The electronics of an outdoor carrier sit in a printed plastic case with a flat metal lid. Something must keep rain and hose water out of the joint, and survive being opened for service.

Datum: centre of the case; mm.
- Case rim: 300 × 98 outside, corner radius 5. Its flat land is 4 wide and widens into 9 mm bosses at the screws.
- Six 3.5 mm tapping screws at (0, ±44), (145, ±44) and (-145, ±44).
- Lid: 2 mm aluminium sheet with the same outline. The screws bite 11 mm or more into the bosses if the lid stands no more than 3 above the rim.
- The rim is as printed and not machined.
- 20 a year.

A printed rim is slightly rough and a 2 mm lid gives a little between screws 145 mm apart, so the seal has to be soft and make up for both. Closed-cell foam does, and it soaks up no water.

It is one piece, cut flat to the rim's own shape: a frame 4 mm wide that follows the land and widens to 9.5 mm at each screw. A single piece has no joints at the corners to leak.

The foam is 3 mm thick and is screwed down to about 2 mm. That third of squeeze fills the roughness, and the lid stays within the height that the screws allow.

The screw holes are 4 mm, so the 3.5 mm threads pass without tearing the foam, and 2.5 mm of foam seals round each one. Nothing is glued: the gasket lifts off with the lid and can be replaced.

CAD program (CadQuery, mm):

```python
"""Control gasket."""

import cadquery as cq

CONTROL_CASE = (300, 98, 36)
CONTROL_LIP = (4, 3)
CONTROL_BOSS = 9
GASKET_T = 3

CONTROL_SCREWS = [
    (i * (CONTROL_CASE[0] - CONTROL_BOSS - 1) / 2, j * (CONTROL_CASE[1] - CONTROL_BOSS - 1) / 2)
    for i in (0, 1, -1)
    for j in (1, -1)
]


def discs(points, d):
    return cq.Workplane("XY").pushPoints(points).circle(d / 2).extrude(GASKET_T)


opening = (
    cq.Workplane("XY")
    .rect(CONTROL_CASE[0] - 2 * CONTROL_LIP[0], CONTROL_CASE[1] - 2 * CONTROL_LIP[0])
    .extrude(GASKET_T)
    .cut(discs(CONTROL_SCREWS, CONTROL_BOSS))
)

gasket = (
    cq.Workplane("XY")
    .rect(CONTROL_CASE[0], CONTROL_CASE[1])
    .extrude(GASKET_T)
    .edges("|Z")
    .fillet(5)
    .cut(opening)
    .cut(discs(CONTROL_SCREWS, 4))
)

result = gasket
```
